- Carries a thin steel tube that hangs in a vacuum chamber's bore and catches stray metal vapour. The tube is 138 mm outside and 136 mm inside; its top end meets this part's underside.
- Datum: bore axis and the block's top face. The block has a recess 173 mm across and 1.2 mm deep round its 140 mm bore, whose edge is broken to 141.6 mm.
- Two posts, 12 mm across with M6 studs, stand on this part at x = ±77.5 mm and screw into the block.
- A glass jar's rim comes down to 0.4 mm above the block's top. It must never land on this part.
- The tube comes out for blasting about every 50 runs.
- 20 a year.

A flat ring does the whole job: it rests on the recess floor, the tube hangs from its bore, and the posts clamp it. So it needs no screws of its own.

I cut it by laser from 1 mm 304 sheet. In the 1.2 mm recess its top lies 0.2 mm below the block's face, out of the glass's reach. The outside is 172 mm, which leaves 0.5 mm all round for lifting it out. The bore is 136 mm, flush with the inside of the tube, and the two are welded there.

The post holes are 6.6 mm, 155 mm apart. Each post's shoulder lies wholly on the ring, 2.5 mm from its outer edge and 2.5 mm outside the tube.

CAD program (build123d, mm):

```python
"""Liner ring. Its underside lies on z = 0, which is the recess floor, 1.2 mm below the block's top face."""

from build123d import *

CLEAR = {2: 2.4, 3: 3.4, 4: 4.5, 5: 5.5, 6: 6.6, 8: 9}
LINER_RING_D, LINER_T = 172, 1
LINER_D = 138
POST_X = 77.5
POSTS = [Pos(x, 0, 0) for x in (-POST_X, POST_X)]


def tube(outside, bore, length):
    with BuildPart() as piece:
        with BuildSketch():
            Circle(outside / 2)
            Circle(bore / 2, mode=Mode.SUBTRACT)
        extrude(amount=length)
    return piece.part


with BuildPart() as ring:
    add(tube(LINER_RING_D, LINER_D - 2 * LINER_T, LINER_T))
    with Locations(*POSTS):
        Hole(CLEAR[6] / 2)

result = ring.part
```
